Each suspension arm of a 200 kg field rover swings on a pin, and this bracket holds that pin to the chassis. The pin is an M10 bolt that clamps a steel sleeve, 16 mm in diameter and 50.5 mm long, with about 16 kN; its axis runs parallel to the chassis face, 30 mm out from it, and the arm's eye, 35 mm in diameter, turns on the sleeve. The bracket sits on 38 mm square steel tube that runs along the pin in half the places, where every second one ends 19 mm past the bracket's middle, and square to it in the others, takes up to 1.5 kN square to the pin and 0.6 kN along it, lives in mud and rain, and is needed 48 times a year.

The bolt must squeeze the sleeve, so the bracket needs two cheeks that can be drawn together. A U bent from 4.76 mm S235 gives both cheeks and the back in one laser-cut piece, which is then welded on and powder-coated.

- It is 60 mm wide outside, which leaves 50.5 mm for the sleeve.
- The holes are 10.3 mm. Their play does not matter, because friction carries the load: 16 kN x 0.15 = 2.4 kN at each cheek against 0.75 kN.
- That holds only on bare steel. Bolt and sleeve together give about 0.1 mm at 16 kN, and four powder coats of some 0.08 mm, under sleeve, head and nut, can creep enough to lose the clamp. Both faces of each cheek must therefore be masked 20 mm wide round the hole before coating. That leaves a bare rim some 2 mm wide round sleeve, head and nut, which would rust in mud and rain; it must be sprayed with corrosion-protection wax after the bolt is tightened, not before, so that the clamped faces stay dry.
- The cheeks are 32 mm wide, within the 38 mm tube, and end in a 16 mm radius round the pin.
- The clamped sleeve makes both cheeks share a push along the pin: 300 N x 30 mm / 121 mm³ = 74 MPa.
- On a tube that runs square to the pin, or ends early, a cheek stands 8.6 mm outside the tube. The back then bends at 750 x 8.6 / 121 = 53 MPa.
- The eye clears the back by 7.8 mm.

The model, in FreeCAD:

```python
"""Arm clevis."""

import FreeCAD as App
import Part
from FreeCAD import Vector

PLATE_T = 4.76
SPINE_W = 210
PIVOT_Y = 135
PIVOT_BOLT = 10
CUT_PLAY = 0.3  # of a bolt in a laser-cut hole
CLEVIS_W, CLEVIS_H, CLEVIS_REACH = 60, 32, PIVOT_Y - SPINE_W / 2


def cheek(x):
    """A clevis's side, standing on Z = 0."""
    a = Vector(x, -CLEVIS_H / 2, 0)
    b = Vector(x, CLEVIS_H / 2, 0)
    c = Vector(x, CLEVIS_H / 2, CLEVIS_REACH)
    d = Vector(x, -CLEVIS_H / 2, CLEVIS_REACH)
    crown = Vector(x, 0, CLEVIS_REACH + CLEVIS_H / 2)
    return Part.Face(Part.Wire([
        Part.LineSegment(a, b).toShape(),
        Part.LineSegment(b, c).toShape(),
        Part.Arc(c, crown, d).toShape(),
        Part.LineSegment(d, a).toShape(),
    ]))


top = CLEVIS_REACH + CLEVIS_H / 2

# The outside, with its two bends
fork = cheek(-CLEVIS_W / 2).extrude(Vector(CLEVIS_W, 0, 0))
bends = [e for e in fork.Edges if abs(e.CenterOfMass.z) < 0.01 and abs(e.CenterOfMass.x) > 1]
fork = fork.makeFillet(2 * PLATE_T, bends)

# The gap between the cheeks, bent to an inside radius of PLATE_T
gap_w = CLEVIS_W - 2 * PLATE_T
gap = Part.makeBox(gap_w, 2 * CLEVIS_H, top, Vector(-gap_w / 2, -CLEVIS_H, PLATE_T))
bends = [e for e in gap.Edges if abs(e.CenterOfMass.z - PLATE_T) < 0.01 and abs(e.CenterOfMass.x) > 1]
gap = gap.makeFillet(PLATE_T, bends)

pivot = Part.makeCylinder((PIVOT_BOLT + CUT_PLAY) / 2, 2 * CLEVIS_W, Vector(-CLEVIS_W, 0, CLEVIS_REACH), Vector(1, 0, 0))

result = fork.cut(gap).cut(pivot)
Part.show(result)
```
